Positions run along the shaft from the middle of the pinion, plus toward the lever.

- Job: carries the torque of a hand lever to the pinion of a rack press, and winds a return spring.
- Plain bushes of 20 mm bore: -32 to -12 and +12 to +32 mm.
- Pinion, bore 20 mm: -12 to +12.
- Lever hub, bore 20 mm: +35.5 to +75.5. Its own M6 set screw presses on the key and holds it on.
- Spring cap, bore 20 mm: -105.5 to -81.5. A 40 mm end washer must hold it on from outside.
- All three have keyways for 6 x 6 x 20 mm keys, in line with each other.
- Torque: 33 N m in use, 68 N m at a hard pull; 3.5 N m at the spring cap.
- 300 swings of 153 degrees a day, indoors.
- One per bench, 12 a year.

The bores set a plain 20 mm shaft, so I leave it without shoulders and grind it to 19.97 mm over its whole 181 mm. Everything then slides on from the ends.

The hard pull decides the material. At a 10 mm radius, 68 N m is 6,800 N on the key. Its straight flank meets the round shaft over 14 x 3.0 mm and presses it with 162 MPa, and plain torsion adds 16 x 68,000 / (π x 20³) = 43 MPa. The alloy steel 42CrMo4 carries that with room for the notches.

Three keyways, 6 mm wide, 20 mm long and 3.5 mm deep, are milled along one line at -92.5, 0 and +55.5 mm. Their closed ends keep the keys from wandering. The spring end is tapped M6, 17 mm deep, for the washer's screw. Edges are chamfered 1 mm to enter the bushes.

CAD program (CadQuery, mm):

```python
"""Pinion shaft."""

import cadquery as cq

PITCH = {3: 0.5, 4: 0.7, 5: 0.8, 6: 1, 8: 1.25, 10: 1.5, 12: 1.75}
HEAD_W = 70
SHAFT_D = 20
KEY_W = 6
KEY_L = 20
KEY_IN = 3.5
HOUSING_L = 38
RED_CAP_L = 32
HUB_L = 40
HUB_GAP = 0.5
SHAFT_ENDS = (-HEAD_W / 2 - HOUSING_L - HUB_GAP - RED_CAP_L, HEAD_W / 2 + HUB_GAP + HUB_L)
KEY_X = (SHAFT_ENDS[0] + 13, 0, SHAFT_ENDS[1] - HUB_L / 2)


def tapped(plane, m, depth):
    """A blind tapped hole, drilled three pitches deeper than its thread."""
    pitch = PITCH[m]
    thread = cq.Workplane(plane).circle(m / 2).extrude(depth)
    drill = cq.Workplane(plane).circle((m - pitch) / 2).extrude(depth + 3 * pitch)
    return thread.union(drill)


end = cq.Plane.named("XY", origin=(0, 0, SHAFT_ENDS[0]))

shaft = (
    cq.Workplane(end)
    .circle((SHAFT_D - 0.03) / 2)
    .extrude(SHAFT_ENDS[1] - SHAFT_ENDS[0])
    .faces("<Z or >Z")
    .edges()
    .chamfer(1)
)
keyways = (
    cq.Workplane("YZ", origin=(SHAFT_D / 2 - KEY_IN, 0, 0))
    .pushPoints([(0, x) for x in KEY_X])
    .slot2D(KEY_L, KEY_W, 90)
    .extrude(KEY_IN)
)
shaft = shaft.cut(keyways).cut(tapped(end, 6, 17))

result = shaft
```
